- Keeps an aluminium piston off the wall of its aluminium barrel; two sit side by side on each piston.
- Piston: 93.5 mm across, with a groove 10 mm wide and a floor of 91.85 mm diameter. The groove is closed on both sides.
- Barrel: 95 mm bore, honed and greased, with a keyway 14 mm wide along its top and another along its bottom.
- Motion: 700 mm strokes at up to 250 mm/s, no turning.
- Side load: about 400 N shared by the two.
- The piston should have little play, but must not jam when warm.
- Two per machine, 600 a year.

Bare aluminium on a bare aluminium bore would gall, so a softer ring has to carry the piston. The pressure is low, even where a keyway takes 14 mm from the width that bears: 200 N on 81 x 9.8 mm is about 0.25 MPa. Acetal takes that easily and slides well with grease.

The groove is closed, so a whole ring could not get in. The band is slit, with a 3 mm gap: it springs open over the 93.5 mm body and closes in the groove. The gap also gives it room to grow when warm.

It is 1.5 mm thick and 94.85 mm outside, which leaves 0.15 mm of play in the bore, and 9.8 mm wide for 0.2 mm in the groove. One outer edge has a 0.5 mm chamfer. The ring is turned and parted from tube, then slit.

CAD program (build123d, mm):

```python
"""Wear band."""

import math
from build123d import *

LEAD_IN = 0.5
BORE = 95  # the barrel's, honed to H8: it guides the piston
BAND_D = BORE - 0.15
BAND_T = 1.5
BAND_W = 9.8
BAND_GAP = 3
BAND_SEAT_D = BAND_D - 2 * BAND_T
ON_BASE = (Align.CENTER, Align.CENTER, Align.MIN)


def chamfered(*corners):
    """A half section as (radius, z) points; a third number chamfers that corner."""
    points = []
    for k, (r, z, *size) in enumerate(corners):
        for other in (corners[k - 1], corners[(k + 1) % len(corners)]) if size else ():
            share = size[0] / math.dist((r, z), other[:2])
            points.append((r + (other[0] - r) * share, z + (other[1] - z) * share))
        if not size:
            points.append((r, z))
    return points


def half_section(points):
    with BuildSketch(Plane.XZ) as section:
        Polygon(*points, align=None)
    return section.sketch


with BuildPart() as band:
    revolve(half_section(chamfered((BAND_SEAT_D / 2, 0), (BAND_D / 2, 0), (BAND_D / 2, BAND_W, LEAD_IN), (BAND_SEAT_D / 2, BAND_W))), Axis.Z)
    with Locations((BAND_D / 2, 0, 0)):
        Box(4 * BAND_T, BAND_GAP, BAND_W, align=ON_BASE, mode=Mode.SUBTRACT)

result = band.part
```
